Design the chin of a 160 g quadcopter: it holds camera and video board, and the craft lands on its front corners. Datum: craft centre, y rearward, z above ground.
- Lower shell above: flat face at z 13, with holes for 1.7 mm screws at (±21.5, −51) and (±21.5, −27.5), driven from below.
- Lens module: looks forward along z 7.7. Barrel 8.2 mm across, front at y −62.4; square back 8.6 × 8.6 × 2.2 mm, its front face at y −54.4. The picture's horizon must be level.
- Video board: 37 × 25 mm, underside at z 6.6, centre y −38.3, with 1.4 mm screws at (−15, −29.3) and (15, −47.3). A warm Wi-Fi module hangs under it.
- The battery tunnel begins at y −22.5.
- The mould may have one side slide.
- Yearly need: 60,000.

Everything goes in from above before the housing is screwed on, so it is an open tub with 1.1 mm walls, moulded in ABS and drawn downward. Only the lens bore and its 11 mm bezel point forward, and they take the one slide.

A round barrel cannot set a horizon, so the module's square back does. It lies on two rails at z 3.4 between two cheeks with lead-ins, against a square shoulder. The bore is 8.3 mm at the back and opens toward the front, so it only guides the barrel.

Four columns carry the screws. Their heads sit deep inside, 1.1 mm below the joint, so 5 mm screws suffice. The front two are 6 mm across; they stand at the video board's front corners, which must be rounded to 2 mm and then clear them by 0.5 mm. At the rear, 6 mm would leave the video board only 0.06 mm a side, less than a routed edge varies, so these two are 5.6 mm, which leaves 0.26 mm. Two bosses hold the video board, and five slots in the floor, 1.6 mm wide, let the Wi-Fi module's heat out.

Two feet at the front corners reach the ground. Upright fins, seven a side, flank the bezel.

A bezel of 15.2 mm would hang only 0.1 mm above the ground, ahead of the feet, so a landing more than 2° nose-down would fall on the bezel and not on the corners. Its ring would also be 3.4 mm thick beside 1.1 mm walls, and would sink. So the bezel is 11 mm across and its front chamfer 0.4 mm, which leaves a rim round the bore's mouth: it clears the ground by 2.2 mm, stays off it up to 18° nose-down, and its ring is 1.3 mm thick, close to the walls.

The model, in CadQuery:

```python
"""Camera housing."""

from math import cos, radians, tan
import cadquery as cq

WALL, PLATE, SKIN = 1.0, 1.1, 1.2
DRAFT = 1.0
CLEAR = 1.9
HEAD_BORE = 3.7
SMALL_PILOT = 1.1
SMALL_BOSS_D = 3.4
SEAM = 14.4
FLOOR = SEAM - 1.4  # the lower shell's flat face
VENT_PITCH = 4
CHIN = [(26.3, -57, 1.5), (26.3, -23, 3)]
CHIN_BOTTOM, CHIN_LEAN, CHIN_FOOT = 1.6, 1.6, 4
LENS_Z, BEZEL_D, BEZEL_Y, LENS_D, LENS_LENGTH = 7.7, 11, -62.6, 8.2, 9  # the wider the bezel, the sooner it meets the ground in a nose-down landing
SENSOR_W, SENSOR_T, SENSOR_Y = 8.6, 2.2, -54.4  # the square back of the lens module
FINS, FIN_PITCH, FIN_FROM = 7, 2.0, 8.2
CHEEK_X, CHEEK_Y, CHEEK_T, CHEEK_BOTTOM = 27.2, -54, 1.4, 3.2
CHIN_SCREWS = [(x, y) for x in (-21.5, 21.5) for y in (-51, -27.5)]
VIDEO_Y = -38.3
VIDEO_Z = 6.6
VIDEO_HOLES = [(-15, 9), (15, -9)]


def lean(height, draft=DRAFT):
    return abs(height) * tan(radians(draft))


def about_y(half):
    """A whole outline from its right half."""
    return [*half, *((-x, y, r) for x, y, r in reversed(half))]


def oblong(x0, x1, y0, y1, r=0):
    return [(x0, y0, r), (x1, y0, r), (x1, y1, r), (x0, y1, r)]


def outline(corners, z, inset=0):
    """The wire through the counter-clockwise corners (x, y, radius) of a convex shape, set in by inset, at height z."""
    points = [cq.Vector(x, y, z) for x, y, _ in corners]
    ends, edges = [], []
    for k, (_, _, r) in enumerate(corners):
        here = points[k]
        a = (here - points[k - 1]).normalized()
        b = (points[(k + 1) % len(points)] - here).normalized()
        turn, inward = a.getAngle(b), (b - a).normalized()
        here = here + inward * (inset / cos(turn / 2))
        r = max(r - inset, 0.2) if r else 0
        run = r * tan(turn / 2)
        ends.append((here - a * run, here + inward * (r * (1 / cos(turn / 2) - 1)), here + b * run, r))
    for k, (start, middle, end, r) in enumerate(ends):
        edges.append(cq.Edge.makeLine(ends[k - 1][2], start))
        if r:
            edges.append(cq.Edge.makeThreePointArc(start, middle, end))
    return cq.Wire.assembleEdges(edges)


def stack(corners, *levels):
    """A solid through one outline at several levels (z, inset): drafted walls and their chamfers."""
    return cq.Workplane(obj=cq.Solid.makeLoft([outline(corners, *level) for level in levels], True))


def drafted(corners, z0, z1, inset=0, draft=DRAFT):
    """A prism that narrows from z0 toward z1."""
    return stack(corners, (z0, inset), (z1, inset + lean(z1 - z0, draft)))


def turned(profile, at=(0, 0)):
    """A solid of revolution about z from (radius, z) points."""
    return cq.Workplane("XZ").polyline(profile).close().revolve(360, (0, 0, 0), (0, 1, 0)).translate((*at, 0))


def peg(d, z0, z1, at=(0, 0), draft=DRAFT):
    """A boss or a core pin, d across at z0, that narrows toward z1."""
    return turned([(0, z0), (d / 2, z0), (d / 2 - lean(z1 - z0, draft), z1), (0, z1)], at)


def pilot(z0, z1, at=(0, 0), d=SMALL_PILOT, draft=0.6):
    """The hole for a thread-forming screw, with its lead-in at z0."""
    way, taper = 1 if z1 > z0 else -1, lean(z1 - z0, draft) / 2
    return turned([(0, z0), (d / 2 + 0.25, z0), (d / 2 + taper, z0 + way * 0.25), (d / 2 - taper, z1), (0, z1)], at)


def screw_well(z0, z1, at=(0, 0), bore=HEAD_BORE, clear=CLEAR):
    """The counterbore from z0 up to a screw head's seat at z1, and the clearance hole beyond."""
    return turned([(0, z0), (bore / 2 + lean(z1 - z0, 0.6), z0), (bore / 2, z1), (clear / 2, z1), (clear / 2, z1 + 2), (0, z1 + 2)], at)


def both_sides(shape):
    return shape.mirror("YZ", union=True)


def along_y(shape):
    """Stands a shape that is drawn with its x and y across the nose, and its z pointing forward."""
    return shape.rotate((0, 0, 0), (1, 0, 0), 90)


def chin(wall=0):
    return stack(about_y(CHIN), (FLOOR + wall, wall - wall * CHIN_LEAN / 10), (CHIN_BOTTOM + 0.8 + wall * 0.6, wall + CHIN_LEAN), (CHIN_BOTTOM + wall, wall + CHIN_LEAN + 0.7))


def lens_bore():
    front = -BEZEL_Y
    return along_y(turned([(0, front - LENS_LENGTH - 0.5), (LENS_D / 2 + 0.05, front - LENS_LENGTH - 0.5), (LENS_D / 2 + 0.15, front - 0.4), (LENS_D / 2 + 0.6, front), (0, front)], (0, LENS_Z)))


def lens_pocket():
    """A square shoulder, two cheeks with a lead-in, and two rails on which the lens module's back lies level."""
    half, floor, end = SENSOR_W / 2 + 0.02, CHIN_BOTTOM + PLATE / 2, SENSOR_Y + SENSOR_T + 0.7
    shoulder = drafted(oblong(-half - PLATE, half + PLATE, CHIN[0][1], SENSOR_Y - 0.02), floor, FLOOR - 0.4, draft=0.6).intersect(chin(PLATE / 2))
    cheek = drafted([(half, SENSOR_Y - 0.5, 0), (half + SKIN, SENSOR_Y - 0.5, 0), (half + SKIN, end, 0), (half + 0.5, end, 0), (half, end - 0.6, 0)], floor, LENS_Z + half - 1, draft=0.6)
    rail = (
        cq.Workplane("YZ", origin=(half - PLATE, 0, 0))
        .polyline([(SENSOR_Y - 0.5, floor), (end, floor), (end, LENS_Z - half - 0.4), (end - 0.6, LENS_Z - half), (SENSOR_Y - 0.5, LENS_Z - half)])
        .close()
        .extrude(PLATE + 0.3)
    )
    return shoulder.union(both_sides(cheek)).union(both_sides(rail))


front, (corner, wall_y, _), fins_end = -BEZEL_Y, CHIN[0], FIN_FROM + FINS * FIN_PITCH
band = corner - CHIN_LEAN + 0.1
bezel = turned([(0, -wall_y - 2), (BEZEL_D / 2, -wall_y - 2), (BEZEL_D / 2 - 0.1, front - 0.4), (BEZEL_D / 2 - 0.4, front), (0, front)], (0, LENS_Z))

housing = (
    chin()
    .union(along_y(bezel).intersect(drafted(oblong(-10, 10, BEZEL_Y - 1, wall_y + 5), 0, FLOOR - 0.1, draft=0)))
    .union(drafted(oblong(-band, band, wall_y + 0.05, wall_y + CHIN_LEAN + 0.6), FLOOR - 0.1, LENS_Z - 0.6, draft=0.6))
)
for k in range(FINS):
    x = FIN_FROM + k * FIN_PITCH
    housing = housing.union(both_sides(drafted(oblong(x, x + SKIN, wall_y + 0.15, wall_y + CHIN_LEAN + 0.6), LENS_Z, CHIN_BOTTOM + 0.8, draft=0.6)))

# a post at each end of the fins, over the foot, and a step behind it
housing = (
    housing
    .union(both_sides(drafted(oblong(fins_end, band - 0.15, wall_y + 0.15, wall_y + CHIN_LEAN + 1.2), LENS_Z, CHIN_BOTTOM + 0.7, draft=0.6)))
    .union(both_sides(drafted(oblong(corner - CHIN_LEAN - 0.6, CHEEK_X, CHEEK_Y, CHEEK_Y + CHEEK_T), FLOOR - 0.05, CHEEK_BOTTOM, draft=0.6)))
    .union(both_sides(drafted(oblong(corner - CHIN_LEAN - CHIN_FOOT, corner - CHIN_LEAN, wall_y + CHIN_LEAN, wall_y + CHIN_FOOT, 0.8), CHIN_BOTTOM + 0.9, 0, 0.05, 5)))
    .cut(chin(PLATE))
    .union(lens_pocket())
    .cut(lens_bore())
)
for x, y in CHIN_SCREWS:
    boss_d = HEAD_BORE + (2.3 if y < VIDEO_Y else 1.9)  # the rear two stand beside the video board
    housing = housing.union(peg(boss_d, CHIN_BOTTOM + PLATE - 0.15, FLOOR, (x, y), 0.7)).cut(screw_well(-1, FLOOR - 1.1, (x, y)))
for x, y in VIDEO_HOLES:
    at = (x, VIDEO_Y + y)
    housing = housing.union(peg(SMALL_BOSS_D, CHIN_BOTTOM + WALL / 2, VIDEO_Z, at)).cut(pilot(VIDEO_Z, CHIN_BOTTOM + WALL, at))
for x in range(-2 * VENT_PITCH, 3 * VENT_PITCH, VENT_PITCH):
    housing = housing.cut(drafted(oblong(x - 0.8, x + 0.8, VIDEO_Y - 7, VIDEO_Y + 7, 0.7), 0, CHIN_BOTTOM + 2 * WALL, draft=0))

result = housing
```
